- Closes the rear of a connector box in a robot's base and carries the box.
- Datum in the plate's plane: z = 0 at the box's mid-height, x along the plate.
- Box: steel section, 4 mm walls, cut at a slant. Its wall centres meet this plane at x = −101.6 and 124.7, z = ±78; the joint must be watertight.
- Beyond the box, the drum shell's window runs on to x = 162, between z = ±81, and must be closed to within 3 mm of its edges. The shell is curved: its inside stands 26 mm in front of the plate at the box's wall, and 3 mm at x = 162. A shelf on top of the box covers the space between them from above, up to 4 mm from the shell.
- Base pad: four M8 threads on 36 × 46 about (−26, −37).
- Split cable entry: needs a 42 mm opening at (−62, 42) and four M4 screws from inside the box on a 52 square. Its flange, 64 mm square, earths the cables' screens.
- Earth connection, M5, at (15, 37).
- Load: the box, its plugs and the pull of cables.
- 1,000 a year.

All the joints but those of a small added floor lie in one plane, so this is a flat laser-cut plate with no bends. It is 4 mm S235, like the box's walls, so both heat evenly under the weld.

The plate is 156 mm high, and on three sides its edge lies on the middle of the box's walls. That leaves a corner for a continuous seam. On the fourth side it runs on past the wall to x = 162 as a wing, which covers the rest of the window as seen from in front, with 3 mm left above and below. At the wing's end the shell stands 3 mm in front, which is the gap allowed. A wing 2 mm shorter would make it 3.6 mm, and rounded corners would leave more, so these are square.

But the shell curves away from the wing, and at the window's lower edge the wing alone would leave a gap that grows to 26 mm at the box's wall, where 3 mm is allowed. A three-cornered floor of 4 mm S235 closes it, its underside level with the box's and its free edge curved to lie 2 mm inside the shell. It ends 1 mm above the window's lower edge and 2 mm behind it, a gap of 2.2 mm. The floor is welded in after the box's seam is closed, 31 mm along the wing and 23 mm along the wall. Its corner between the two is cut off, 5 mm each way, to clear that seam. Toward the box it reaches 1 mm past the line of the wall's outside, so that its upper edge meets the box's rounded corner.

The shelf above stops 4 mm short of the shell. Before the box is made, its edge over the wing must come out by 1 mm, which leaves the 3 mm allowed; its designer is asked to change it.

The laser cuts the cable opening, four 4.5 mm holes and four 9 mm holes. Only the M5 earth hole is tapped; 4 mm gives it five turns of thread. Coating waits until the box is welded; the M5 thread and a 12 mm spot round it inside the box are masked, so that the earth connection meets bare steel. So is the 64 mm square under the cable entry, on the plate's other face, where the cables' screens are earthed.

The model, in CadQuery:

```python
"""Box back. The brief's z is y here, with the box's mid-height at y = 250; the box stands on the face z = 4."""

import math
import cadquery as cq

CLEARANCE = {3: 3.4, 4: 4.5, 5: 5.5, 6: 6.6, 8: 9, 10: 11, 12: 13.5, 16: 17.5}
BOX_Y = 150
BOX_W = 200
BOX_H = 160
BOX_Z = 250
BOX_T = 4
BOX_R = 8
BACK_R, BACK_ANGLE = 280, 30  # inside the drum the box is mitred onto its back
EARTH_AT = (15, 287)
ENTRY_AT = (-62, 292)
ENTRY_SCREWS = 52
ENTRY_CUTOUT = 42
BOX_PAD_AT = (-26, 213)
BOX_PAD_SCREWS = (36, 46)
BOX_WING = 162
DRUM_R = 326  # the shell's inner radius
FLOOR_PLAY, FLOOR_TUCK, FLOOR_SNIP = 2, 1, 5  # inside the shell; under the box's rounded corner; off the corner that would meet the box's seam


def corners(w, h, at=(0, 0)):
    return [(at[0] + i * w / 2, at[1] + j * h / 2) for i, j in ((1, 1), (-1, 1), (-1, -1), (1, -1))]


def box_back_blank():
    turn = math.radians(BACK_ANGLE)
    half = (BACK_R * math.sin(turn) - BOX_Y + (BOX_W - BOX_T) / 2) / math.cos(turn)  # to the middle of the box's near wall
    return (
        cq.Workplane("XY", origin=(-half, BOX_Z, 0))
        .box(half + BOX_WING, BOX_H - BOX_T, BOX_T, centered=(False, True, False))
        .edges("|Z and <X").fillet(BOX_R - BOX_T / 2)  # the wing's corners stay square
        .faces(">Z").workplane(origin=(0, 0, BOX_T))
        .pushPoints([ENTRY_AT]).hole(ENTRY_CUTOUT)
        .pushPoints(corners(ENTRY_SCREWS, ENTRY_SCREWS, ENTRY_AT)).hole(CLEARANCE[4])
        .pushPoints(corners(*BOX_PAD_SCREWS, BOX_PAD_AT)).hole(CLEARANCE[8])
        .pushPoints([EARTH_AT]).hole(5)  # earth stud
    )


def window_floor():
    """Closes the window under the wing, from the box's wall to the shell; sketched about the drum's axis."""
    turn = math.radians(BACK_ANGLE)
    heel = (BOX_Y + BOX_W / 2 - FLOOR_TUCK - BACK_R * math.sin(turn)) / math.cos(turn)  # where wing and wall meet
    near, far = ((heel - s * math.sin(turn), BACK_R + s * math.cos(turn)) for s in (FLOOR_SNIP, 50))  # along the wall; the far one lies beyond the shell
    plane = cq.Workplane("XZ", origin=(0, BOX_Z - BOX_H / 2 + BOX_T, BOX_T - BACK_R))
    drum = plane.circle(DRUM_R - FLOOR_PLAY).extrude(BOX_T)
    return (
        plane.polyline([(heel + FLOOR_SNIP, BACK_R), (BOX_WING, BACK_R), (BOX_WING, DRUM_R), far, near])
        .close()
        .extrude(BOX_T)
        .intersect(drum)
    )


result = box_back_blank().union(window_floor())
```
